We need the hard upper of a walking robot's foot, 1,000 a year. It hides the foot's metal plate and takes kicks and scuffs indoors; the robot's weight passes through the plate. It goes on from above before foot and leg are joined, and comes off the same way. One shape should suit both feet.

Heights are over the floor, lengths from the ankle's pitch axis, which lies 73 mm high.
- Plate: top at 13 mm, up to 80 mm wide, from 165 ahead to 60 behind. It has four 3.4 mm holes, counterbored 6.5 mm wide from below, which leaves 4 mm under the screw heads, and open to a screwdriver from there: 14 mm each side of the middle at 151 ahead, and 31 mm each side at 127 ahead. Its middle rib is 48 mm high at 32 ahead and falls to 16 at 150 ahead.
- Rubber sole: a cup with its floor at 6 mm, rising to about 13 at the tip of the toe, inside 103 mm wide at the ball, from 192 ahead to 81 behind.
- Leg: two ears, about 70 mm across, reach down to 53 mm and roll 20° each way. Two rods come down 32 mm behind the axis. About that axis the leg leans up to 50° forward and 30° back, but never with full roll as well.

The shoe carries no weight but gets kicked, so a tough thin shell is enough. At 1,000 a year, injection moulded ABS with a 2.2 mm wall repays its tool, and paint gives the finish.

It is the same left and right of its middle, so one mould serves both feet. It narrows all the way up, and the core leaves through the open underside. The lower edge stops 6.2 mm over the floor and rises at the toe, just clear of the sole's floor, and fits inside the cup.

The mouth follows the leg. It stands 92 mm high in front and 68 at the heel, but dips to about 44 at the sides, where the ears roll.

Four bosses stand on the plate over its holes and take 2.9 mm tapping screws from below, with 9 mm in the plastic. Their core pins reach right up to the sloping wall, so no thick lump is left to sink. The heel has no screws; the cup's rim holds it sideways and from behind, and only the shell's own stiffness holds it down.

CAD program (FreeCAD, mm):

```python
"""Shoe. The origin is on the ankle's pitch axis, so the floor lies at z = -73; the toe points along -y."""

import math

import FreeCAD as App
import Part
from FreeCAD import Vector


def sind(angle):
    return math.sin(math.radians(angle))


def cosd(angle):
    return math.cos(math.radians(angle))


def tand(angle):
    return math.tan(math.radians(angle))


def outline(x, *corners):
    """A face at x through corners (y, z) or (y, z, radius of its fillet)."""
    points, arcs = [Vector(x, *c[:2]) for c in corners], []
    for k, here in enumerate(points):
        radius = corners[k][2] if len(corners[k]) > 2 else 0
        if not radius:
            arcs.append((here, None, here))
            continue
        back = (points[k - 1] - here).normalize()
        on = (points[(k + 1) % len(points)] - here).normalize()
        half = math.acos(max(-1, min(1, back.dot(on)))) / 2
        reach = radius / math.tan(half)
        middle = here + (back + on).normalize() * (radius / math.sin(half) - radius)
        arcs.append((here + back * reach, middle, here + on * reach))
    return closed(arcs)


def closed(arcs):
    edges = []
    for (first, middle, last), following in zip(arcs, arcs[1:] + arcs[:1]):
        if middle is not None:
            edges.append(Part.Arc(first, middle, last).toShape())
        if (following[0] - last).Length > 1e-6:
            edges.append(Part.LineSegment(last, following[0]).toShape())
    return Part.Face(Part.Wire(edges))


SHELL = 2.2  # wall of the covers
SEAM = 0.2


def oval(fullness, start, sweep, count):
    """Points (across, high) at even steps along an oval of unit size."""
    fine = []
    for k in range(2 * sweep + 1):
        angle = start + k / 2
        power = 2 / fullness[sind(angle) < 0]
        fine.append(Vector(*[math.copysign(abs(v) ** power, v) if abs(v) > 1e-9 else 0 for v in (cosd(angle), sind(angle))], 0))
    run = [0.0]
    for a, b in zip(fine, fine[1:]):
        run.append(run[-1] + (b - a).Length)
    points, i = [], 0
    for k in range(count):
        s = run[-1] * k / count
        while run[i + 1] <= s:
            i += 1
        points.append(fine[i] + (fine[i + 1] - fine[i]) * ((s - run[i]) / (run[i + 1] - run[i])))
    return points + [fine[-1]]


def section(flare, high, half, toe, heel, *fullness):
    """With a flare it widens toward the front, by that share for each millimetre."""
    points = []
    for p in oval(fullness, -90, 360, 32)[:-1]:
        y = (heel + toe + p.y * (toe - heel)) / 2
        points.append(Vector(-half * p.x * (1 - flare * y), y, GROUND + high))
    curve = Part.BSplineCurve()
    curve.interpolate(Points=points, PeriodicFlag=True, Parameters=[float(k) for k in range(33)])
    return Part.Wire([curve.toShape()])


def evenly(rows, count):
    """Rows at even steps, on curves that pass through the given ones and never overshoot them."""
    steps = [math.hypot(b[0] - a[0], max(abs(v - u) for u, v in zip(a[1:4], b[1:4]))) for a, b in zip(rows, rows[1:])]
    rates = [[(v - u) / h for u, v in zip(a, b)] for a, b, h in zip(rows, rows[1:], steps)]
    slopes = [rates[0], *([2 * p * q / (p + q) if p * q > 0 else 0 for p, q in zip(a, b)] for a, b in zip(rates, rates[1:])), rates[-1]]
    out = []
    for i in range(count):
        s, k = i * sum(steps) / (count - 1), 0
        while k < len(steps) - 1 and s > steps[k]:
            s, k = s - steps[k], k + 1
        t, h = s / steps[k], steps[k]
        out.append([(1 + 2 * t) * (1 - t) ** 2 * a + t * (1 - t) ** 2 * h * p + t * t * (3 - 2 * t) * b + t * t * (t - 1) * h * q for a, b, p, q in zip(rows[k], rows[k + 1], slopes[k], slopes[k + 1])])
    return out


def cored_bosses(size, places, high=45):
    """Moulded bosses for tapping screws, each cored by a pin that reaches right up to the sloping wall."""
    bosses = []
    for place in places:
        boss = Part.makeCone(size - 0.2, size - 0.2 + high * tand(0.6), high, place)
        pin = Part.makeCone(1.15, 1.15 - high * tand(0.6), high, place)
        bosses.append(boss.cut(pin))
    return bosses


def across(side, width):
    """The solid that an outline, drawn from the side, sweeps along x."""
    return side.extrude(Vector(width, 0, 0))


def moulding(outside, inside, behind):
    """A moulded shell: what the cavity leaves, less what the core fills, less all that lies behind the parting."""
    return outside.cut(inside).cut(behind)


ANKLE_HIGH = 73
GROUND, SOLE_FLOOR, FOOT_PLATE = -ANKLE_HIGH, 6, 7
TOE, HEEL = -194, 80
PLATE_TOP = GROUND + SOLE_FLOOR + FOOT_PLATE
SHOE_BOSSES = ((14, -151), (31, -127))
SHOE_SCREW_SIZE = 2.9
PLAN_FULL = (2.6, 3.6)
FOOT_FLARE = 0.001
SHOE = [
    (5, 47.4, TOE + 2, HEEL + 1, PLAN_FULL), (14, 46.5, TOE + 4, HEEL, PLAN_FULL), (23, 45.4, TOE + 11, HEEL - 1.5, PLAN_FULL), (32, 44, -164, 76, (2.5, 3.5)), (44, 41.5, -127, 72, (2.3, 3.3)),
    (56, 38, -88, 66, (2.2, 3)), (67, 34, -63, 61, (2.2, 2.8)), (79, 31, -53, 55, (2.4, 2.6)), (96, 28, -49, 50, (2.8, 2.6)),
]
INSOLE = [(HEEL + 10, SOLE_FLOOR), (-177, SOLE_FLOOR, 20), (TOE - 10, 19)]
SHOE_MOUTH = [(-80, 93), (-46, 92, 6), (-37, 62, 40), (-17, 43, 18), (30, 44, 14), (50, 68, 8), (90, 69)]


def foot_skin(rows, wall=0.0, count=20):
    """The solid through rows (high, half width, toe, heel, fullness); with a wall, the room inside it, which runs past the open ends."""
    rows = [(*r[:4], *r[4]) for r in rows]
    if wall:
        near = [(rows[max(k - 1, 0)], rows[min(k + 1, len(rows) - 1)]) for k in range(len(rows))]
        rows = [(r[0], *(r[i] + way * wall * math.hypot(1, (b[i] - a[i]) / (b[0] - a[0])) for i, way in ((1, -1), (2, 1), (3, -1))), *r[4:]) for r, (a, b) in zip(rows, near)]
        rows[0] = (rows[0][0] - 1, *rows[0][1:])
        rows[-1] = (rows[-1][0] + 1, *rows[-1][1:])
    return Part.makeLoft([section(FOOT_FLARE, *r) for r in evenly(rows, count)], True, False, False, 8)


def over_floor(line):
    return [(y, GROUND + high, *radius) for y, high, *radius in line]


def under(line, gap=0.0):
    """All that lies under a line which is drawn from heel to toe."""
    corners = [(y, high + gap, *r) for y, high, *r in line] + [(-300, -60), (200, -60), (200, line[0][1] + gap)]
    return across(outline(-150, *over_floor(corners)), 300)


def shoe_mould():
    mouth = across(outline(-60, *over_floor([*SHOE_MOUTH, (90, 130), (-80, 130)])), 120)
    outside = foot_skin(SHOE, count=26).cut(mouth)
    inside = foot_skin(SHOE, SHELL, 26)
    for boss in cored_bosses(SHOE_SCREW_SIZE, [Vector(s * x, y, PLATE_TOP) for x, y in SHOE_BOSSES for s in (1, -1)]):
        inside = inside.cut(boss)
    return outside, inside, under(INSOLE, SEAM)


result = moulding(*shoe_mould())
Part.show(result)
```
